- Upper deck of a round robot base: it carries the tower and roofs the electronics against dripping liquid.
- Datum: robot centre, x right, y forward, mm.
- Below: four posts, M8, at (±200, ±105). Above: four posts, M8 from below, at (±180, 45) and (±160, −150).
- Skirts hang under the rim, outer radius 277.5. The camera's window, 1.5 mm thick and 208 mm wide, is stuck on the front one, up to its top edge. Eight M4 screws from above at radius 262, bearings ±45, ±75, ±105, ±135.
- Laser scanner: its 54 mm head passes up at (0, 178). Its hanger takes M4 screws from below at (±52, 160) and (±52, 196).
- Camera below: M4 from above at (±30, 255).
- Passing through: cable duct, 40 mm, at (0, 108); pipe, 28.6 mm, at (−80, 29); M12 cable gland at (125, −120).
- Stuck on top: a foam seal, 3 mm, tight round scanner, duct and pipe; it also covers the hanger's threads.
- Load: about 400 N from above, plus 36 N m when someone pushes the screen.
- 120 a year.

To work as a roof, the deck has to reach past the skirts, and past the camera's window too, which reaches 277.5 + 1.5 = 279 mm. Its radius is 280 mm, 1 mm beyond the window and 2.5 mm beyond the skirts, so liquid drips off outside both. With 1 mm beyond the skirts alone, 278.5 mm, the deck would end 0.5 mm short at the window, and liquid would run onto the window's top edge. The plate alone isn't tight: the foam seal on top closes the gaps round scanner, duct and pipe, and the hanger's threads.

The upper posts don't stand over the lower ones. The plate therefore carries each post's load some 60 mm sideways. That is 100 N of weight and about 90 N from a push at the screen: 190 x 60 = 11.4 N m. On a strip 60 mm wide and 4.76 mm thick this makes 50 MPa, which 6061-T6 bears several times over. In steel the deck would weigh about 9 kg; in aluminium it weighs 3.1 kg, and this is high enough in the robot to matter.

It is laser-cut, tapped in a jig for the hanger and the gland, and powder coated. The scanner's opening is 57 mm, and the duct's is 0.4 mm over size.

The part in CadQuery (millimetres):

```python
"""Scanner deck."""

import math
import cadquery as cq

PLATE = 4.76
CLEAR = {3: 3.4, 4: 4.5, 5: 5.5, 6: 6.6, 8: 9}  # clearance holes
BASE_R = 277.5
FRAME_POST_AT = (200, 105)
SLOT_POSTS = [(x * side, y) for x, y in ((180, 45), (160, -150)) for side in (1, -1)]  # behind the scanner's 240 degree fan
WINDOW_T = 1.5  # the camera's window, stuck on the front skirt
DECK_R = BASE_R + WINDOW_T + 1  # the deck roofs skirts and window, and drips outside them
DUCT_Y = 108
DUCT_D = 40
RING_LEAD_AT = (125, -120)
GLAND_D = 12
SPILL_AT = (-80, 29)
SPILL_HOLE = 30
SKIRTS = {"Front": (-60, 60), "Right": (60, 120), "Left": (240, 300), "Rear": (120, 240)}  # four panels, from seam to seam
TAB_R = 262
TAB_INSET = 15
CAMERA_Y = 255
CAMERA_FIX = 60
SCANNER_Y = 178
SCANNER_HEAD = (54, 48, 39)
HANGER_FIX = (52, 18)
SIDES = (1, -1)


def corners(x, y):
    return [(x * a, y * b) for b in SIDES for a in SIDES]


def polar(radius, bearing):
    return radius * math.sin(math.radians(bearing)), radius * math.cos(math.radians(bearing))


TAB_BEARINGS = [b for first, last in SKIRTS.values() for b in (first + TAB_INSET, last - TAB_INSET)]
TAB_HOLES = [polar(TAB_R, b) for b in TAB_BEARINGS]
HANGER_HOLES = [(x, SCANNER_Y + y) for x, y in corners(*HANGER_FIX)]
CAMERA_HOLES = [(CAMERA_FIX / 2 * side, CAMERA_Y) for side in SIDES]

deck = (
    cq.Workplane("XY")
    .circle(DECK_R)
    .extrude(PLATE)
    .faces(">Z")
    .workplane(origin=(0, 0, 0))
    .pushPoints(corners(*FRAME_POST_AT) + SLOT_POSTS)
    .hole(CLEAR[8])
    .pushPoints(TAB_HOLES + CAMERA_HOLES)
    .hole(CLEAR[4])
    .pushPoints(HANGER_HOLES)
    .hole(4)
    .pushPoints([(0, SCANNER_Y)])
    .hole(SCANNER_HEAD[0] + 3)
    .pushPoints([(0, DUCT_Y)])
    .hole(DUCT_D + 0.4)
    .pushPoints([SPILL_AT])
    .hole(SPILL_HOLE)
    .pushPoints([RING_LEAD_AT])
    .hole(GLAND_D)
)

result = deck
```
